- **Job:** a dark surround for the two displays and three lamps on a heat press's control panel, so that the figures stand out from the pale housing.
- **Panel:** a flat sloped plastic face. Taking the middle of its lower edge as zero, the flat runs from 4 to 97 mm up and 50 mm to each side. Key openings begin 22.7 mm to the right.
- **Displays:** 37.6 x 19 mm, flush with the panel, centred 14.5 mm left of the middle, 39 and 69.5 mm up. Their panel openings have 0.4 mm of air all round.
- **Lamps:** three, 3 mm across, 21 mm up, at 17 mm pitch about the displays' centreline; they stand 0.5 mm above the panel.
- **Surroundings:** warm, dusty, wiped with a damp cloth, mains parts behind.
- **Quantity:** 20,000 a year.

Nothing here carries load, so a thin sheet stuck to the panel is enough. I blank it from 0.5 mm black polycarbonate with a V0 flame rating, since it lies over a box with mains inside. At 0.5 mm its face is level with the tops of the lamps.

The outline is 67 x 85 mm with 5 mm corners, centred on the displays' line. Its right edge stops 3.7 mm short of the key openings and its left edge 2 mm inside the flat, so it sticks down evenly and no corner lifts.

The displays show through openings of 38.4 x 19.8 mm and the lamps through 3.4 mm holes, in line with those in the panel. With open windows the sheet need not be clear, and light from the figures is not dimmed.

The model, in FreeCAD:

```python
"""Window."""

import FreeCAD as App
import Part
from FreeCAD import Vector

WINDOW_AT, WINDOW_W, WINDOW_H, WINDOW_T = (-14.5, 50), 67, 85, 0.5
DISPLAYS, DISPLAY_W, DISPLAY_H = [(-14.5, 69.5), (-14.5, 39)], 37.6, 19
LAMPS = [(-14.5 + k * 17, 21) for k in (-1, 0, 1)]


def rounded_plate(at, w, h, r):
    x, y = at
    plate = Part.makeBox(w, h, WINDOW_T, Vector(x - w / 2, y - h / 2, 0))
    upright = [e for e in plate.Edges if abs(e.tangentAt(e.FirstParameter).z) > 0.9]
    return plate.makeFillet(r, upright)


def window_openings():
    displays = [rounded_plate(at, DISPLAY_W + 0.8, DISPLAY_H + 0.8, 0.6) for at in DISPLAYS]
    lamps = [Part.makeCylinder(1.7, WINDOW_T, Vector(x, y, 0)) for x, y in LAMPS]
    return displays + lamps


window = rounded_plate(WINDOW_AT, WINDOW_W, WINDOW_H, 5)
for opening in window_openings():
    window = window.cut(opening)

result = window
Part.show(result)
```
